Each of these carries one 300 mm wafer, 0.775 mm thick, in a vacuum rack with a slot pitch of 13 mm. Measured from its back edge, the wafer's centre is 158 mm forward. The back end is clamped between ground spacers by two M4 screws at ±30 mm, 4.5 mm forward, in a channel 74 mm wide and 10 mm deep. A round-nosed blade, 70 mm wide, enters from the front and reaches 50 mm past the wafer's centre; the rack then dips and leaves the wafer 2.75 mm above its seat, where it needs 1 mm of clearance above and below. The wafer may be touched only on its outer 3 mm. Allow 0.36 kg a slot. The front must stay within 167 mm of an axis 147 mm forward of the back edge. Yearly need: 1,200.

The blade needs an open middle, so the shelf is a fork. Its gap is about 77 mm where the sides leave the crotch's 30 mm corner radii, and 87 mm at the tips. It is milled from aluminium and hard anodised.

The plate is 7.5 mm thick. A nest 301 mm across and 1.5 mm deep, with sloped edges, centres the wafer. Inside 295 mm the floor drops another 0.5 mm, so a centred wafer touches only on its outer 2.5 mm, at the root and both tips; pushed to the nest's edge, it touches on 3 mm.

The lifted wafer clears the lip by 1.25 mm and the shelf above by about 3.5 mm.

Each tine is about 12 mm wide and 5.5 mm thick under the wafer. With 0.9 N at the end of 200 mm it sinks about 0.2 mm; at 4 mm thick it would be over 0.5 mm.

The root is clamped on the same two faces that run on to the tips, so no fit tilts the wafer.

The part in build123d (millimetres):

```python
"""Shelf. Its root is clamped on the two faces that run on to its tips, so no fit sets the wafer's plane.

The origin is on the underside, on the axis 147 mm forward of the back edge; y runs toward the tips.
"""

from build123d import *

DOWN = (Align.CENTER, Align.CENTER, Align.MAX)


def grid(xs, ys):
    return [(x, y) for x in xs for y in ys]


def both(value, middle=0):
    return middle - value, middle + value


CLEAR = {3: 3.4, 4: 4.5, 5: 5.5, 6: 6.6, 8: 9}
COLUMN_Y = -137
CHANNEL_W, CHANNEL_DEPTH, CHANNEL_PLAY = 74, 10, 0.5  # the packs of shelves lie on its ground floor
SHELF_T = 7.5
PACK_W = CHANNEL_W - 2 * CHANNEL_PLAY
PACK_Y = COLUMN_Y - CHANNEL_DEPTH
PACK_BOLTS = grid(both(30), [PACK_Y + 4.5])  # they clamp shelves and spacers face to face
SHELF_SHOULDER_Y = COLUMN_Y + CHANNEL_PLAY
SHELF_CROTCH_Y, SHELF_TAPER_Y, SHELF_TIP_Y, TIP_SLANT = -45, 117, 159.5, 3.5
SHELF_ROOT_W, SHELF_TIP_W = 88, 111
SHELF_GAP, TINE_W, CROTCH_R, TIP_R = 75, 12, 30, 2  # a fork for a round-nosed transfer blade up to 70 wide
WAFER_D, WAFER_Y = 300, 11  # SEMI M1
NEST_D, NEST_DEPTH, NEST_RAMP = WAFER_D + 1, 1.5, 1  # ramps at the root and on both tips centre the wafer and keep it in
LEDGE_D, SHELF_RELIEF = WAFER_D - 5, 0.5  # it lies on ledges within its 3 mm edge exclusion


def at(points, z):
    return Locations(*[(x, y, z) for x, y in points])


def bore(d, depth, lead_in=0):
    Cylinder(d / 2, depth, align=DOWN, mode=Mode.SUBTRACT)
    if lead_in:
        Cone(d / 2, d / 2 + lead_in, lead_in, align=DOWN, mode=Mode.SUBTRACT)


def shelf_outline(root=PACK_Y):
    tip = SHELF_TIP_W / 2
    half = [(PACK_W / 2, root), (PACK_W / 2, SHELF_SHOULDER_Y), (SHELF_ROOT_W / 2, SHELF_SHOULDER_Y), (tip, SHELF_TAPER_Y), (tip, SHELF_TIP_Y - TIP_SLANT),
            (tip - TINE_W, SHELF_TIP_Y), (SHELF_GAP / 2, SHELF_CROTCH_Y)]
    with BuildSketch() as outline:
        Polygon(*half, *[(-x, y) for x, y in reversed(half)], align=None)
        fillet(outline.vertices().group_by(Axis.Y)[2], CROTCH_R)
        fillet(outline.vertices().filter_by_position(Axis.Y, SHELF_TIP_Y - TIP_SLANT, SHELF_TIP_Y), TIP_R)
    return outline.sketch


holes = CLEAR[4]

with BuildPart() as shelf:
    extrude(shelf_outline(), amount=SHELF_T)
    with at([(0, WAFER_Y)], SHELF_T):
        bore(NEST_D, NEST_DEPTH, NEST_RAMP)
        bore(LEDGE_D, NEST_DEPTH + SHELF_RELIEF)
    with at(PACK_BOLTS, SHELF_T):
        bore(holes, SHELF_T)

result = shelf.part
```
